Needed: 10,000 a year of the half that closes a servo gearbox from above and carries its motor and circuit board. Datum in mm: output axis x = y = 0, parting plane z = 0, upward positive.

- Lower half: outline 60 × 95, corners R2, front at y = −24.5. M3 × 16 screws rise to z = 8 at (±26.4, −20.9), (±26.4, 66.9), (26.4, 12.5), (−26.4, 9). Ø3 dowels rise to z = 6 at (26.4, 39.5), (−26.4, −8.5).
- Gear pins end at z = 9: Ø3 at (9.37, 43.53), (−9.33, 49.07); Ø4 at (−6.86, 25.6). Their shims need a face at z = 6.4. Clear wheels of Ø43.2 up to z = 1.1 on the output axis, Ø26.6 up to z = 1.2 on the first pin and Ø39.4 up to z = 5.9 on the third.
- Output bush: Ø10 × 6.5 above a Ø15 flange seated at z = 8.4; 0.57 kN sideways.
- Motor, 230 g, at (0, 56.5): face at z = 10.9, pilot Ø13 × 4.5, M3 threads at x = ±12.5.
- Board underside at z = 17.4; M3 screws at (±18, −12.7), (±18, 13.8).
- Indoors, greased.

One die casting in A380 joins lid, motor mount and board posts, so no separate brackets are bought or fitted. The roof is 2 mm thick.

Under the motor a pad adds 2.5 mm. It brings the mounting face to height and gives the gear pins blind holes 3.2 mm deep with 1.3 mm of metal above. Pockets hollow the pad between the holes.

The motor's threads face the lid, so its two screws go in from the inside, with countersunk heads flush with the roof's inner face. The motor must therefore be fitted before the lid is closed.

Four posts, 9 mm high, are cored from inside up to a 4.5 mm tapped cap, which avoids thick lumps. Three ribs, 2 mm high, stiffen the roof round the output bush.

Bush seat, motor pilot, pin holes and dowel holes are all cut from the inside in one set-up. Pins and dowels have 0.03 mm of play, so the lid slides down over them.

The model, in CadQuery:

```python
"""Upper case. The parting plane is z = 0, as in the brief, but y = 0 is the front face, so the output axis stands at y = 24.5."""

import math
import cadquery as cq


def polar(origin, distance, angle):
    return (origin[0] + distance * math.cos(math.radians(angle)), origin[1] + distance * math.sin(math.radians(angle)))


def bearing_of(a, b):
    return math.degrees(math.atan2(b[1] - a[1], b[0] - a[0]))


CASE_W, CASE_L, CASE_R = 60, 95, 2
LOWER_H, UPPER_H = 8, 8.4
WALL = 2
DRAFT_OUT, DRAFT_BOSS, DRAFT_IN, DRAFT_CORE, DRAFT_LOW = 1.7, 2, 4, 4, 7
SEAM_BREAK, EDGE_R, ROOT_R = 0.2, 0.4, 0.8
SEAM_Z = 45.3  # above the shaft's tip
OUTPUT, MOTOR = (0, 24.5), (0, 81)
SCREW_INSET = 3.6
SCREW_X = CASE_W / 2 - SCREW_INSET
CORNER_SCREWS = [(sx * SCREW_X, y) for sx in (1, -1) for y in (SCREW_INSET, CASE_L - SCREW_INSET)]
SIDE_SCREWS = [(SCREW_X, 37), (-SCREW_X, 33.5)]
CASE_SCREWS = CORNER_SCREWS + SIDE_SCREWS
DOWELS = [(SCREW_X, 64), (-SCREW_X, 16)]  # they guide the lid for its last 6 mm, before gear pins and motor pinion enter
DOWEL_D, DOWEL_L, DOWEL_DEPTH = 3, 12, 6  # ISO 8734
LOBE_R, LOBE_BLEND, POCKET_R = 3, 1.5, 2.5  # metal round the screws
BOSS_D, BOSS_H = 19.2, 6.7
BUSH_SEAT = 10
FLANGE_T = 1
FLANGE_RECESS_D, FLANGE_RECESS_H = 15.6, 2  # its floor is the shoulder that the flange is pressed home on
POST_D, POST_H = 10, 9
POSTS = [(sx * 18, y) for sx in (1, -1) for y in (11.8, 38.3)]
POST_CORE, POST_CAP = 5.6, 4.5  # cored from inside up to the tapped cap
PAD_W, PAD_FRONT, PAD_H, PAD_R = 31, 44.5, 2.5, 2
PAD_POCKETS = [((5.5, 55), 16, 17), ((-8.8, 61.5), 9.4, 12)]  # centre, width, length
RIB_W, RIB_H = 2.4, 2  # they stiffen the lid round the upper bearing
M3 = 3
M3_CLEAR = 3.4
M3_SINK = 6.3
LEAD_IN = 0.3
BOTTOM_Z, TOP_Z = SEAM_Z - LOWER_H, SEAM_Z + UPPER_H
FLOOR_Z, CEILING_Z = BOTTOM_Z + WALL, TOP_Z - WALL
STAGES = [(0.5, 12, 52), (0.6, 13, 52), (0.8, 11, 48), (1.0, 11, 42)]
CENTRES = [m * (small + large) / 2 for m, small, large in STAGES]
GEAR_3 = polar(OUTPUT, CENTRES[3], 105)
GEAR_2 = polar(GEAR_3, CENTRES[2], 96)
_span = math.dist(GEAR_2, MOTOR)
GEAR_1 = polar(GEAR_2, CENTRES[1], bearing_of(GEAR_2, MOTOR) - math.degrees(math.acos((CENTRES[1] ** 2 + _span**2 - CENTRES[0] ** 2) / (2 * CENTRES[1] * _span))))
AXES = [MOTOR, GEAR_1, GEAR_2, GEAR_3, OUTPUT]
PIN_D = {1: 3, 2: 3, 3: 4}  # ISO 8734 dowels
PIN_L = 18
PIN_SLIP = 0.03
PIN_DEPTH, PIN_HEADROOM = 3, 0.6  # pins and dowels bottom in blind holes of the lower case, and the lid's blind holes shut them in
PIN_REACH = PIN_L - PIN_DEPTH - (CEILING_Z - FLOOR_Z)  # into the lid
PINS = [(AXES[n], d) for n, d in PIN_D.items()]
PILOT_HOLE = 13.1
MOTOR_SCREW_X = 12.5
MOTOR_SCREWS = [(MOTOR[0] + sx * MOTOR_SCREW_X, MOTOR[1]) for sx in (1, -1)]


def flat_edges(part, z):
    return part.edges().filter(lambda e: abs(e.BoundingBox().zmin - z) < 0.01 and abs(e.BoundingBox().zmax - z) < 0.01)


def drafted_discs(centres, d, z, height, angle):
    """Round bosses or cores that rise from height z, their walls leaning in by the draft angle."""
    top_r = d / 2 - height * math.tan(math.radians(angle))
    cone = cq.Solid.makeCone(d / 2, top_r, height, cq.Vector(0, 0, z))
    return cq.Workplane("XY").pushPoints(centres).eachpoint(lambda loc: cone.moved(loc))


def drafted_panel(centre, width, length, r, z, height, angle):
    """A panel with rounded corners that rises from height z, its walls leaning in by the draft angle."""
    outline = cq.Sketch().rect(width, length).vertices().fillet(r).reset()
    return cq.Workplane("XY", origin=(*centre, z)).placeSketch(outline).extrude(height, taper=angle)


def sunk_holes(centres, z, way, d, depth, mouth):
    """The room of holes that enter the face at z along way (1 up, -1 down), with a 90 degree mouth."""
    profile = [(0, 0), (mouth / 2, 0), (d / 2, (mouth - d) / 2), (d / 2, depth), (0, depth)]
    room = (
        cq.Workplane("XZ")
        .polyline([(r, z + way * h) for r, h in profile])
        .close()
        .revolve(360, (0, 0, 0), (0, 1, 0))
        .val()
    )
    return cq.Workplane("XY").pushPoints(centres).eachpoint(lambda loc: room.moved(loc))


def gear_room_outline():
    lobe = 4 * LOBE_R
    width, length = CASE_W - 2 * WALL, CASE_L - 2 * WALL
    off_wall = cq.selectors.BoxSelector(
        (-width / 2 + 0.01, WALL + 0.01, -1), (width / 2 - 0.01, CASE_L - WALL - 0.01, 1)
    )
    return (
        cq.Sketch()
        .push([(0, CASE_L / 2)])
        .rect(width, length)
        .reset()
        .push([(x + math.copysign(LOBE_R, x), y + math.copysign(LOBE_R, y - CASE_L / 2)) for x, y in CORNER_SCREWS])
        .rect(lobe, lobe, mode="s")
        .reset()
        .vertices(off_wall)
        .fillet(LOBE_R)
        .reset()
        .push([(x + math.copysign(LOBE_R, x), y) for x, y in SIDE_SCREWS + DOWELS])
        .slot(lobe - 2 * LOBE_R, 2 * LOBE_R, mode="s")
        .reset()
        .vertices(-off_wall)
        .fillet(LOBE_BLEND)
        .reset()
    )


def gear_room():
    """What the core leaves hollow in the lid."""
    deep = UPPER_H - WALL
    room = cq.Workplane("XY").placeSketch(gear_room_outline()).extrude(deep, taper=DRAFT_IN)
    room = room.faces(">Z").edges().fillet(ROOT_R)
    for centre, width, length in PAD_POCKETS:
        room = room.union(drafted_panel(centre, width, length, POCKET_R, deep, PAD_H, DRAFT_LOW))
    return room.faces(">Z").edges().fillet(ROOT_R)


def upper_case_skin():
    skin = cq.Workplane("XY").box(2 * CASE_W, 4 * CASE_L, UPPER_H, centered=(True, True, False))
    skin = skin.union(drafted_panel((0, PAD_FRONT + CASE_L / 2), PAD_W, CASE_L, PAD_R, UPPER_H, PAD_H, DRAFT_LOW))
    skin = flat_edges(skin, UPPER_H).filter(lambda e: e.Length() < CASE_L - 0.01).fillet(ROOT_R)
    skin = skin.faces(">Z").edges().fillet(EDGE_R)
    # the motor pad runs out flush with the rear face
    skin = skin.intersect(drafted_panel((0, CASE_L / 2), CASE_W, CASE_L, CASE_R, 0, UPPER_H + 2 * PAD_H, DRAFT_OUT))
    skin = skin.faces("<Z").edges().chamfer(SEAM_BREAK)
    for centres, d, high in (([OUTPUT], BOSS_D, BOSS_H), (POSTS, POST_D, POST_H)):
        skin = skin.union(drafted_discs(centres, d, UPPER_H, high, DRAFT_BOSS))
        skin = (
            flat_edges(skin, UPPER_H)
            .filter(lambda e: e.geomType() == "CIRCLE" and abs(2 * e.radius() - d) < 0.01)
            .fillet(ROOT_R)
        )
        skin = skin.faces(">Z").edges().fillet(EDGE_R)
    return skin


def upper_casting():
    ceiling = UPPER_H - WALL
    core_h = WALL + POST_H - POST_CAP
    casting = upper_case_skin().cut(gear_room())
    casting = casting.cut(drafted_discs(POSTS, POST_CORE, ceiling, core_h, DRAFT_CORE))
    casting = flat_edges(casting, ceiling + core_h).fillet(ROOT_R)
    for angle, wall_at in ((0, CASE_W / 2), (180, CASE_W / 2), (270, OUTPUT[1])):
        start, end = BOSS_D / 2 + 0.4, wall_at - 2 * WALL
        middle = polar(OUTPUT, (start + end) / 2, angle)
        rib = (
            cq.Workplane("XY", origin=(*middle, ceiling))
            .slot2D(end - start, RIB_W, angle)
            .extrude(-RIB_H, taper=DRAFT_LOW)
        )
        casting = casting.union(rib)
        casting = (
            flat_edges(casting, ceiling)
            .filter(lambda e: math.dist((e.Center().x, e.Center().y), middle) < (end - start) / 2)
            .fillet(ROOT_R)
        )
    return casting


ceiling, through = UPPER_H - WALL, WALL + PAD_H
case = upper_casting()

# the machined room of the output bush
case = case.cut(sunk_holes([OUTPUT], ceiling, 1, FLANGE_RECESS_D, FLANGE_RECESS_H, FLANGE_RECESS_D + 2 * LEAD_IN))
case = case.cut(sunk_holes([OUTPUT], ceiling + FLANGE_RECESS_H, 1, BUSH_SEAT, WALL + BOSS_H - FLANGE_RECESS_H, BUSH_SEAT + 2 * FLANGE_T))

case = case.cut(sunk_holes([MOTOR], UPPER_H + PAD_H, -1, PILOT_HOLE, through, PILOT_HOLE + 2 * LEAD_IN))
for at, d in PINS:
    case = case.cut(sunk_holes([at], ceiling, 1, d + PIN_SLIP, PIN_REACH + PIN_HEADROOM, d + 2 * LEAD_IN))
case = case.cut(sunk_holes(DOWELS, 0, 1, DOWEL_D + PIN_SLIP, DOWEL_L - DOWEL_DEPTH + PIN_HEADROOM, DOWEL_D + 2 * LEAD_IN))
case = case.cut(sunk_holes(MOTOR_SCREWS, ceiling, 1, M3_CLEAR, through, M3_SINK))
case = case.cut(sunk_holes(CASE_SCREWS, UPPER_H, -1, M3, UPPER_H, M3 + 2 * LEAD_IN))
case = case.cut(sunk_holes(POSTS, UPPER_H + POST_H, -1, M3, POST_CAP + 1, M3 + 2 * LEAD_IN))

result = case
```
